A drone's skid gear has four sloping legs. Each is held twice: under the hub's plate, and lower down under a bracket that carries the load tray. One design should serve both places.

1. Above: a level plate or bracket, with four clearance holes for M3 screws on a 30 × 22 mm rectangle.
2. Leg: a carbon tube, 22 mm outside. Its axis crosses the middle of that rectangle at the plate's underside and leans 20° from upright, along the 30 mm side.
3. At the hub the leg ends against the plate. At the bracket it runs on upward.
4. The tray's height is set at assembly, and legs must be replaceable.
5. Grip: at a 3 g landing shock the leg pushes up through the lower one with about 80 N.
6. Wet grass and dust.
7. 480 a year, from a machining shop without moulds or dies.

A leg that is set at assembly and can be replaced wants a clamp, not glue. The socket is milled from aluminium 6061-T6 and anodised against the wet.

Its flange, 42 × 32 mm, is a wedge: flat above, and square to the leg below. The 20° therefore lies in this piece, and plates and brackets stay flat. Four M3 threads take the screws from above: 7 mm deep on the wedge's thick side, and right through its 5.5 mm on the thin one. The 22.1 mm bore runs right through, so the leg can stop at the plate or pass on.

Below the wedge is a collar of 27 mm, slit by 2 mm and drawn together by one M3 screw near its mouth. A cross cut 16 mm from the mouth frees the screw's lug from the solid flange; without it the flange would hold the slit open. At 0.6 N m the screw pulls about 1 kN. With friction of 0.15 on two sides, that holds at least 300 N against the 80 N asked.

CAD program (FreeCAD, mm):

```python
"""Leg socket. A wedge flange with a slit ferrule; the leg stops on the plate above, or passes through."""

import FreeCAD as App
import Part
from FreeCAD import Vector
from math import cos, radians, sqrt

M3_CLEAR = 3.4
LEAD_IN = 0.5
CLAMP_FIT = 0.1
LUG_W, LUG_OUT, LUG_SCREW, LUG_R = 10, 8, 4.5, 3.2  # pinch lug of a collar: width; reach and screw beyond the collar; root radius
SLIT, SAW_D, SAW_PAST, SAW_OFF = 2, 63, 9.5, 22  # the slitting saw stops with its centre past the collar's end and off its axis
RELIEF_AT, RELIEF_TO = 16, 6  # a cross cut frees a leg collar's lug from the solid end: from the mouth, and short of the axis
LEG_D = 22
SPLAY = 20
FLANGE, FLANGE_R, FLANGE_T, FLANGE_GRID, FLANGE_TAP, FERRULE_D, FERRULE_L = (42, 32), 3, 11, (30, 22), 7, 27, 32


def corners(w, h, at=(0, 0)):
    return [(at[0] + i * w / 2, at[1] + j * h / 2) for i in (-1, 1) for j in (-1, 1)]


def section(points):
    """Half the section of a turned piece, from (radius, height) corners."""
    outline = [Vector(r, 0, z) for r, z in points]
    return Part.Face(Part.makePolygon(outline + outline[:1]))


def collar_section(d, lug_w=LUG_W):
    """A collar with its pinch lug toward +x."""
    r, y, end = d / 2, lug_w / 2, d / 2 + LUG_OUT
    root = Vector(sqrt((r + LUG_R) ** 2 - (y + LUG_R) ** 2), y + LUG_R, 0)  # centre of the root radius
    on_collar = root * (r / (r + LUG_R))
    on_lug = Vector(root.x, y, 0)
    middle = root + (on_collar + on_lug - root * 2).normalize() * LUG_R

    def across(v):
        return Vector(v.x, -v.y, 0)

    return Part.Face(Part.Wire([
        Part.Arc(on_collar, Vector(-r, 0, 0), across(on_collar)).toShape(),
        Part.Arc(across(on_collar), across(middle), across(on_lug)).toShape(),
        Part.LineSegment(across(on_lug), Vector(end, -y, 0)).toShape(),
        Part.LineSegment(Vector(end, -y, 0), Vector(end, y, 0)).toShape(),
        Part.LineSegment(Vector(end, y, 0), on_lug).toShape(),
        Part.Arc(on_lug, middle, on_collar).toShape(),
    ]))


def turned_part(points):
    return section(points).revolve(Vector(0, 0, 0), Vector(0, 0, 1), 360)


def bore(d, depth):
    """A blind bore from z = 0 down, with its lead-in."""
    return turned_part([(0, 0), (d / 2 + LEAD_IN, 0), (d / 2, -LEAD_IN), (d / 2, -depth), (0, -depth)])


def relief_cut():
    """Across the lug and the near wall of a leg collar whose mouth lies at z = 0."""
    return Part.makeBox(FERRULE_D, FERRULE_D, SLIT, Vector(RELIEF_TO, -FERRULE_D / 2, -RELIEF_AT - SLIT))


def pinch_hole(at, lug_w=LUG_W):
    """Along y: clear in the -y half of a lug, tapped M3 in the other."""
    clear = Part.makeCylinder(M3_CLEAR / 2, lug_w / 2, at, Vector(0, -1, 0))
    tapped = Part.makeCylinder(1.5, lug_w / 2, at, Vector(0, 1, 0))
    return clear.fuse(tapped)


FERRULE_AXIS = App.Placement(Vector(0, 0, 0), App.Rotation(Vector(0, 1, 0), 180 - SPLAY))  # z down the leg, x toward the middle of the craft
FERRULE_FROM = FLANGE_T * cos(radians(SPLAY))
FERRULE_PINCH = FERRULE_D / 2 + LUG_SCREW
MOUTH = FERRULE_AXIS * App.Placement(Vector(0, 0, FERRULE_L), App.Rotation())

# wedge flange
w, h = FLANGE
flange = Part.makeBox(w, h, 2 * FLANGE_T, Vector(-w / 2, -h / 2, -2 * FLANGE_T))
upright = [e for e in flange.Edges if e.BoundBox.ZLength > FLANGE_T]
upright = [e for e in upright if e.BoundBox.XLength < 0.01 and e.BoundBox.YLength < 0.01]
flange = flange.makeFillet(FLANGE_R, upright)
below = Part.makeBox(2 * w, 2 * w, w, Vector(-w, -w, FERRULE_FROM))
flange = flange.cut(below.transformed(FERRULE_AXIS.toMatrix()))

# ferrule
ferrule = collar_section(FERRULE_D).extrude(Vector(0, 0, FERRULE_L - FERRULE_FROM))
ferrule.translate(Vector(0, 0, FERRULE_FROM))
body = flange.fuse(ferrule.transformed(FERRULE_AXIS.toMatrix())).removeSplitter()

# cuts from the mouth of the ferrule
saw = Part.makeCylinder(SAW_D / 2, SLIT, Vector(SAW_OFF, -SLIT / 2, SAW_PAST + 1), Vector(0, 1, 0))
for tool in (
    bore(LEG_D + CLAMP_FIT, FERRULE_L + FLANGE_T),
    relief_cut(),
    saw,
    pinch_hole(Vector(FERRULE_PINCH, 0, -LUG_SCREW)),
):
    body = body.cut(tool.transformed(MOUTH.toMatrix()))

# tapped holes of the flange
for x, y in corners(*FLANGE_GRID):
    body = body.cut(Part.makeCylinder(1.5, FLANGE_TAP, Vector(x, y, -FLANGE_TAP)))

result = body.removeSplitter()
Part.show(result)
```
